This piece holds the undriven end of a belt conveyor's head roller, beyond the end of the conveyor's side bar. Sizes run from the roller's axis and from the bar's inner face.

1. The bar is 60 mm high, centred on the axis, and ends 125 mm short of it. Slots 15 mm above and below the axis take M5 nuts.
2. A 6001 bearing (12 x 28 x 8 mm) lies 2 to 10 mm inward of the bar's face. The roller's end begins at 11 mm.
3. Pallets pass over the roller and overhang its belt, whose top is 26.5 mm above the axis. Nothing may reach that height.
4. The bearing takes 200 N toward the bar and 150 N down.
5. We build 60 a year.

A flat 10 mm plate fills the space between bar and roller, with 1 mm left to the roller's end. It is milled from 6061 in two set-ups and anodised black.

The height of 48 mm puts its edge 24 mm above the axis, 2.5 mm under the belt's top. At the bar's end, 150 N x 125 mm gives 18.8 N·m. On a 10 x 48 mm section that is 18,800/3,840 = 4.9 MPa.

The bearing seat is 27.98 mm across and 8 mm deep, open toward the roller. A 24 mm hole behind it leaves a 2 mm shoulder and lets the shaft end pass.

Four 5.5 mm holes, 140 and 180 mm from the axis, meet both slots. Two rows in each direction keep the plate square to the bar.

The model, in OpenSCAD:

```openscad
/* Head plate. */

$fn = 96;
eps = 0.01;

CLEARANCE_5 = 5.5;
BEARING_6001 = [12, 28, 8];  // bore, outside, width
TIGHT = 0.02;
LEAD_IN = 0.4;  // at the mouth of a seat
P30_SIZE = 30;
BEARING_PLATE_T = 10;
BEARING_PLATE_H = 48;
HEAD_SCREWS = [for (x = [-180, -140], z = [-P30_SIZE / 2, P30_SIZE / 2]) [x, BEARING_PLATE_T, z]];
DRIVE_GUARD_X = [-123, 38];

// A rectangle between these edges.
module panel(xs, ys, radius) {
    translate([xs[0], ys[0]])
        offset(r = radius) offset(delta = -radius)
            square([xs[1] - xs[0], ys[1] - ys[0]]);
}

// A hole from the origin down along -z.
module drilled(d, depth) {
    translate([0, 0, -depth])
        cylinder(d = d, h = depth + eps);
}

// A fit with a lead-in.
module seat(d, depth) {
    drilled(d, depth);
    translate([0, 0, -LEAD_IN])
        cylinder(r1 = d / 2, r2 = d / 2 + LEAD_IN + eps, h = LEAD_IN + eps);
}

// The seat of a roller bearing at the origin, open toward the roller at +y.
module bearing_seat() {
    outside = BEARING_6001[1];
    width = BEARING_6001[2];
    translate([0, BEARING_PLATE_T, 0])
        rotate([-90, 0, 0]) {
            seat(outside - TIGHT, width);
            drilled(outside - 4, BEARING_PLATE_T + eps);
        }
}

difference() {
    rotate([-90, 0, 0])
        linear_extrude(BEARING_PLATE_T)
            panel([HEAD_SCREWS[0][0] - 15, DRIVE_GUARD_X[1]],
                  [-BEARING_PLATE_H / 2, BEARING_PLATE_H / 2], 4);
    bearing_seat();
    for (p = HEAD_SCREWS)
        translate(p)
            rotate([-90, 0, 0])
                drilled(CLEARANCE_5, BEARING_PLATE_T + eps);
}
```
